A robot's camera head tilts on a shaft that runs through a plastic barrel. Each end of the barrel needs a closure that also bears the shaft. Six a year; the same piece should serve both ends.

Datum: tilt axis, at the barrel's end face.

- Barrel: 46 mm outside, 42 mm bore. Two posts stand inside, 4.5 mm in from the end, with pilot holes for 2.2 mm tapping screws at (0, ±17.5).
- Shaft bearing: 12 x 21 x 5 mm, pushed in from inside.
- At one end a gearmotor sits inside at (14.5, 0), with a 4 mm boss and two M1.6 threads at y = ±4.5. Its gear and the shaft's run outside, from 2 mm off the barrel's end.
- At the other end a 4 mm stop pin stands at (14.5, 0) and takes 28 N.
- A camera lead leaves at (-9.5, 12.5) on one end and (-9.5, -12.5) on the other, in a bush for a 6.5 mm hole.
- A turning housing begins 2.5 mm outside the barrel's end. Its rim is 42 mm inside and runs round the gears; its floor lies 8 mm outside that end.

The bearing must sit true to the barrel, and a pressed ring needs a seat that plastic does not hold well. So the cap is turned from 6061-T6, with register and seat in one chucking.

The register is 41.7 mm and enters the 42 mm bore by 4.5 mm, until it meets the posts. A 46 mm flange, 1.5 mm thick, closes the end and leaves 1 mm to the turning housing's rim and 0.5 mm to the gears. The bearing's seat is 5 mm deep, behind a 1 mm lip with an 18 mm opening.

The motor's boss and the stop pin are both 4 mm and share one place, so one hole serves either. It leaves 2 mm of metal beside the bearing. The two M1.6 screws have counterbores 3 mm deep, which keep their heads below the face. Lead holes on both sides make the cap fit either end. Two 2.4 mm holes take screws into the barrel's posts.

The part in build123d (millimetres):

```python
"""Barrel cap. Seats a tilt bearing. z = 0 is its outer face, 1.5 mm outside the barrel's end, and z points out of the barrel."""

from build123d import *

LEAD_IN, MOUTH = 0.4, 0.3  # chamfers on spigots, and on the bores that take them
PRESS = 0.012
CLEAR = {1.6: 1.8, 2: 2.4, 2.5: 2.9, 3: 3.4, 4: 4.5, 5: 5.5}  # clearance holes
BEARINGS = {  # bore, outside, width, over the inner ring, flange, flange thickness
    "F696": (6, 15, 5, 8.9, 17, 1.2),
    "F6800": (10, 19, 5, 12.9, 21, 1),
    "6801": (12, 21, 5, 14.9, 0, 0),
    "6804": (20, 32, 7, 23.8, 0, 0),
}
SEATS = {size: outside - PRESS for size, (_, outside, *_) in BEARINGS.items()}
BARREL_D = 46
BARREL_WALL = 2
CAP_T, CAP_FLANGE, CAP_LIP, CAP_SCREW_Y, CAP_LEAD, CAP_LEAD_D = 6, 1.5, 1, 17.5, (-9.5, 12.5), 6.5
TILT_MODULE = 0.5
TILT_PINION_TEETH = 18
TILT_WHEEL_TEETH = 40
TILT_CENTRES = TILT_MODULE * (TILT_PINION_TEETH + TILT_WHEEL_TEETH) / 2
TILT_MOTOR_SCREWS = 9
TILT_MOTOR_BOSS = 4
TILT_HEAD_D = 3.3
TILT_HEAD_DEPTH = 3
PRINT_PLAY = 0.3


def half_section(*points):
    """A sketch to revolve about z, through (radius, z); a third number rounds that corner."""
    with BuildSketch(Plane.XZ) as section:
        with BuildLine():
            Polyline(*[p[:2] for p in points], close=True)
        make_face()
        for r, z, radius in (p for p in points if len(p) == 3):
            fillet(section.vertices().sort_by_distance((r, z, 0))[0], radius)
    return section.sketch


def barrel_cap_section():
    bore, r, lip = SEATS["6801"], BARREL_D / 2 - BARREL_WALL - PRINT_PLAY / 2, 9
    return half_section((bore / 2, MOUTH - CAP_T), (bore / 2 + MOUTH, -CAP_T), (r - LEAD_IN, -CAP_T), (r, LEAD_IN - CAP_T), (r, -CAP_FLANGE), (BARREL_D / 2, -CAP_FLANGE), (BARREL_D / 2, 0), (lip, 0), (lip, -CAP_LIP), (bore / 2, -CAP_LIP))


with BuildPart() as cap:
    revolve(barrel_cap_section())
    with Locations((TILT_CENTRES, 0)):
        Hole(TILT_MOTOR_BOSS / 2)
    with Locations(*[(TILT_CENTRES, side * TILT_MOTOR_SCREWS / 2) for side in (1, -1)]):
        CounterBoreHole(CLEAR[1.6] / 2, TILT_HEAD_D / 2, TILT_HEAD_DEPTH)
    with Locations((0, CAP_SCREW_Y), (0, -CAP_SCREW_Y)):
        Hole(CLEAR[2] / 2)
    with Locations(CAP_LEAD, (CAP_LEAD[0], -CAP_LEAD[1])):
        Hole(CAP_LEAD_D / 2)

result = cap.part
```
